When a robot picks up a gripper, a pointed pin on the robot's side finds this bush in the gripper's aluminium plate and fixes its position.

Requirements, from the plate's upper face:
- The hardened pin is 4.98 mm across for 1.5 mm, then tapers to 1 mm at 9.2 mm deep.
- Play on the pin: about 0.02 mm.
- Side load: 727 N.
- The plate is 9.5 mm thick and is bored to suit. Its nearest edge is 4 mm from the hole's axis.
- Nothing may stand above the face.
- One million entries, some off centre, with grease and dust.
- 1,200 pieces a year.

Only the pin's short cylinder carries load. After the entry chamfer 1.2 mm of it bears, so the pressure is 727 / (5 × 1.2) = 121 MPa, repeated with sliding. Bare aluminium would wear there. The bush is turned from 440C, hardened and ground, with its bore drawn at 5.01 mm.

It is 6 mm long, which spreads the same load over the aluminium at a mean of about 18 MPa. The outside is 6.62 mm for a 6.6 mm hole. That gives 0.02 mm of interference, a 0.8 mm wall and 0.7 mm of plate towards the nearest edge. The press also closes the bore by up to 0.01 mm, which would take half of the pin's play from a bore made at 5 mm. The bore is therefore ground to 5.01 mm before the bush is pressed in, and closes to about 5 mm in the plate.

A slim lead, 0.1 mm deep over 0.4 mm, starts the bush straight in its hole. At the other end a 0.3 mm chamfer opens the bore for the pin. Both ends are flat, so the bush can be pressed flush.

CAD program (OpenSCAD, mm):

```openscad
// Guide bush.

$fn = 96;

PRESS = 0.02;
BORE_CLOSING = 0.01;  // the press takes this from the bore's diameter
GUIDE_D = 5;
GUIDE_BUSH_D = 6.6;
GUIDE_BUSH_L = 6;
// chamfers: the bore's entry, and the lead outside
BUSH_ENTRY = 0.3;
BUSH_LEAD = 0.1;
BUSH_LEAD_L = 0.4;

// From the end that is pressed in first, up the outside and down the bore.
function bush_profile(bore_d, seat_d, length) =
    let (r = (seat_d + PRESS) / 2, inner = bore_d / 2)
    [
        [r - BUSH_LEAD, 0],
        [r, BUSH_LEAD_L],
        [r, length],
        [inner + BUSH_ENTRY, length],
        [inner, length - BUSH_ENTRY],
        [inner, 0]
    ];

// Revolves a closed (r, z) outline about z.
module turned(points) {
    rotate_extrude()
        polygon(points);
}

bore_d = GUIDE_D + BORE_CLOSING;  // as ground, before pressing
seat_d = GUIDE_BUSH_D;
length = GUIDE_BUSH_L;

turned(bush_profile(bore_d, seat_d, length));
```
